- Stores oil for a pump's ball bearing. Two lie in a cup, and a thinner wiper felt on top passes their oil to a spinning nut.
- Cup: flat floor, Ø41.2 at the bottom, widening slightly upwards.
- Height: the two stores share 8 mm, before a closing ring of Ø33 bore squeezes the whole pile by a tenth at its rim.
- Nut: a cone on the axis, 10 to 10.8 mm across where it passes the stores, at 60,000 rpm. Only the wiper may touch it.
- Oil: 5 ml of ester oil for the whole pile, all in the pores, because the pump may be shipped on its side. The wiper has about 2 cm³ of felt.
- Works warm, in foreline vacuum.
- Two per pump, 4,000 a year.

Felt holds oil by capillary force in any position, so nothing runs out when the pump lies on its side. It also passes oil on to any felt pressed against it.

The ring is 41 mm across, which fills the cup with 0.1 mm to spare at the floor. Its 20 mm bore stays 4.6 mm clear of the nut, so the store can't rub on it even when it swells. The closing ring grips the outer 4 mm.

Each felt is 4 mm thick and has π × (20.5² − 10²) × 4 = 4,000 mm³. Two of them and the wiper make 10 cm³ for 5 ml of oil. The closing ring presses the 10 mm pile down by 1 mm at the rim, which takes π × (20.5² − 16.5²) × 1 = 465 mm³ from the pores, so 55% of the uncut height's volume, 5.5 cm³, would be enough as pores.

The outline is two plain circles, cut by a steel-rule die. Two layers of 4 mm cut with squarer edges than one of 8 mm, and both come from the same die.

The part in OpenSCAD (millimetres):

```openscad
// Oil felt.

$fn = 96;

OIL_R = 22.5;
CUP_WALL = 1.5;
FELT_T = 4;
FELT_BORE_R = 10;
FELT_R = OIL_R - CUP_WALL - 0.5;

eps = 0.01;

module felt_outline() {
    difference() {
        circle(FELT_R);
        circle(FELT_BORE_R);
    }
}

linear_extrude(FELT_T)
    felt_outline();
```
